- Job: closes the glass valve barrel of a laboratory flask, carries the knob's thread, and keeps the valve's stem from coming out.
- Datum: the barrel's rim, on the valve's axis; up is positive.
- Barrel: 11 mm across, 12 x 1.5 round thread from -8 to -1.5; flat of the rim from 8.5 to 10.2 mm diameter. A side arm joins it below -10.
- Stem: 6 mm, turns and rises 3.75 mm. Its 7.42 mm land must stop with its top at 0.
- Knob: 14 x 1.5 internal thread from +2.45 to +11.7 when shut, roof above that; a central boss of 9.2 mm reaches down to +9.5. It rises with the stem.
- Grip collar, pushed on from above: 15 mm bore from -8 to +0.5, widening at 1° a side from -2.5 down, with ten grooves of 0.8 mm radius centred on the bore's edge, from -8 to -2.5. It brings 0.5 N m.
- Thrust between knob and barrel: 90 N, or 150 N if the thread is greased.
- Autoclaved at 121 °C; 3,000 a year.

Two threads, ten ribs and a plate in one small piece suit injection moulding. PP bears the autoclave. An unscrewing core forms the inner thread, and two jaws form the neck's thread and the upper part of the collar's seat. The ribs below have draft and leave the mould along the axis.

The 2.5 mm plate does three jobs: it rests on the rim, guides the stem in a 6.2 mm hole, and stops the land on 13 mm², which is 7 MPa at 90 N.

The neck rises to 11 mm above the rim. That engages 7.5 mm of the knob's thread when shut and still 3.8 mm when open. Its 10 mm bore clears the knob's boss by 0.4 mm a side. Under the thread's root about 38 mm² remains, so 150 N gives 4 MPa.

The body is 0.1 mm larger than the collar's bore and holds it by friction. Ten ribs take the torque, under 7 N each, and they also hold the moulding while the core unscrews.

The part in FreeCAD (millimetres):

```python
"""Bonnet. Its foot is at z = 0 and the barrel's rim at z = 9.5.

BARREL_TOP, COLLAR_Z and BONNET_Z count from the bottom of the flask.
"""

import FreeCAD as App
import Part
from FreeCAD import Vector
from math import radians, sin, tan

LEAD_IN = 0.5  # eases mouths and the ends of threads
BARREL_TOP = 96
THREAD_D = 12
FLUTES = 10
DRAFT = 1
ROOT_R = 0.5
SLOPE = tan(radians(DRAFT))
COLLAR_Z = 88
COLLAR_H = 8.5
COLLAR_BORE, PRESS = 15, 0.1
RIB_R = 0.7
RIB_H = 5.5
RING_D, RING_SHOWS = 13.6, 1.5
RING_EDGE = 0.5
BONNET_Z = COLLAR_Z - RING_SHOWS
BONNET_H, PLATE_T, GUIDE_BORE = 20.5, 2.5, 6.2  # its plate lies on the rim, guides the stem and stops the land
DRIVE_D, DRIVE_BORE = 14, 10  # threaded neck for the knob
PLATE_Z, BODY_TOP = BARREL_TOP - BONNET_Z, RING_SHOWS + COLLAR_H
AXIS = Vector(0, 0, 1)


def round_corner(before, corner, after, radius):
    """Start, middle and end of the arc that rounds a corner."""
    a, b = (before - corner).normalize(), (after - corner).normalize()
    half = a.getAngle(b) / 2
    reach = radius / tan(half)
    middle = corner + (a + b).normalize() * (radius / sin(half) - radius)
    return [corner + a * reach, middle, corner + b * reach]


def half_section(*corners):
    """A face through (r, z) corners; a third number rounds that corner."""
    points = [Vector(corner[0], 0, corner[1]) for corner in corners]
    turns = []
    for i, corner in enumerate(corners):
        if len(corner) == 3:
            turns.append(round_corner(points[i - 1], points[i], points[(i + 1) % len(points)], corner[2]))
        else:
            turns.append([points[i]])
    edges = []
    last = turns[-1][-1]
    for turn in turns:
        edges.append(Part.LineSegment(last, turn[0]).toShape())
        if len(turn) == 3:
            edges.append(Part.Arc(*turn).toShape())
        last = turn[-1]
    return Part.Face(Part.Wire(edges))


def make_ribs():
    """One rib behind each land of the collar's grip."""
    rib = Part.makeCone(RIB_R, RIB_R - RIB_H * SLOPE, RIB_H, Vector(-COLLAR_BORE / 2, 0, RING_SHOWS))
    # its root ends inside the body, clear of the ring's edge
    rib = rib.cut(Part.makeCylinder(body_r - RIB_R / 2, BONNET_H))
    return [rib.rotated(Vector(), AXIS, (i + 0.5) * 360 / FLUTES) for i in range(FLUTES)]


ring_r, body_r, drive_r, thread_r = RING_D / 2, (COLLAR_BORE + PRESS) / 2, DRIVE_D / 2, THREAD_D / 2
plate_top = PLATE_Z + PLATE_T
section = half_section(
    (thread_r, 0), (ring_r - RING_SHOWS * SLOPE, 0, RING_EDGE), (ring_r, RING_SHOWS),  # white ring
    (body_r + RIB_H * SLOPE, RING_SHOWS), (body_r, RING_SHOWS + RIB_H), (body_r, BODY_TOP),  # seat of the collar
    (drive_r, BODY_TOP + LEAD_IN), (drive_r, BONNET_H - 2 * LEAD_IN), (drive_r - 2 * LEAD_IN, BONNET_H),  # neck
    (DRIVE_BORE / 2, BONNET_H), (DRIVE_BORE / 2 - (BONNET_H - plate_top) * SLOPE, plate_top, ROOT_R),
    (GUIDE_BORE / 2, plate_top), (GUIDE_BORE / 2, PLATE_Z), (thread_r, PLATE_Z, ROOT_R))  # plate
bonnet = section.revolve(Vector(), AXIS, 360)
bonnet = bonnet.rotated(Vector(), AXIS, 180 / FLUTES)  # hides the seam under a rib
bonnet = bonnet.fuse(make_ribs()).removeSplitter()

result = bonnet
Part.show(result)
```
